- Clamps the front glass of a camera lens, and the stack behind it, into the housing. It is the face that the user sees, and carries the lettering.
- Sizes z run forward from the camera flange. Front glass: 31.5 mm across, front face of 29.1 mm radius with its centre at z 38.4, clear over 30 mm.
- Housing: flares from 31.56 mm bore at z 34.1 to 34.4 mm at z 36.7, then a flat floor out to an M39 x 0.5 thread, usable from z 38 to 43.5.
- Filters use the same thread and need at least 2.5 mm of it. They must not touch the glass.
- Light to the picture's corners arrives 22.6° off the axis and must not be cut off.
- It must come out for repair without marks on its face. Black, non-reflecting.

The ring uses the rear 2.5 mm of the filter thread, from z 38 to 40.5, and leaves 3 mm for a filter. Its face stands 2.1 mm ahead of the glass's centre, so a filter stays off the glass.

A conical nose reaches back through the housing's flare and touches the glass at 15 mm radius, the edge of the clear area. Behind the thread the ring stays 0.3 mm off the housing's floor, so tightening always loads the glass.

The bore opens from 30 mm at the glass to 35.6 mm at the face. That is 24° a side, just more than the 22.6° of the corner rays. It leaves about 1.4 mm of flat face for small lettering.

There are no spanner notches: a rubber cone in the flared bore turns the ring. It is turned from aluminium 6061-T6 and anodised black.

The part in CadQuery (millimetres):

```python
"""Name ring."""

from math import sqrt
import cadquery as cq

FIT = 0.03
GLASS = (29.1, 100, 4.4, 15.75, 15)  # front, n 1.72
VERTEX = 34  # of the rear face
RIM = GLASS[3] + FIT
FILTER_R, FILTER_FLOOR, NAME_Z = 19.5, 36.7, (38, 40.5)  # M39 x 0.5 filter thread
NAME_BORE = 17.8
FLARE_R = 17.2
CHAMFER = 0.3


def sag(radius, r):
    return radius * (1 - sqrt(1 - (r / radius) ** 2))


front, _, thick, _, clear = GLASS
back, face = NAME_Z
glass = VERTEX + thick - sag(front, clear)

# half section of corners (r, z)
ring = (
    cq.Workplane("XZ")
    .polyline([
        (clear, glass),
        (RIM - 0.1, glass),
        (FLARE_R - 0.1, FILTER_FLOOR + 0.3),
        (FILTER_R - 1.2, FILTER_FLOOR + 0.3),
        (FILTER_R, back),
        (FILTER_R, face - CHAMFER),
        (FILTER_R - CHAMFER, face),
        (NAME_BORE, face),
    ])
    .close()
    .revolve(360, (0, 0, 0), (0, 1, 0))
)

result = ring
```
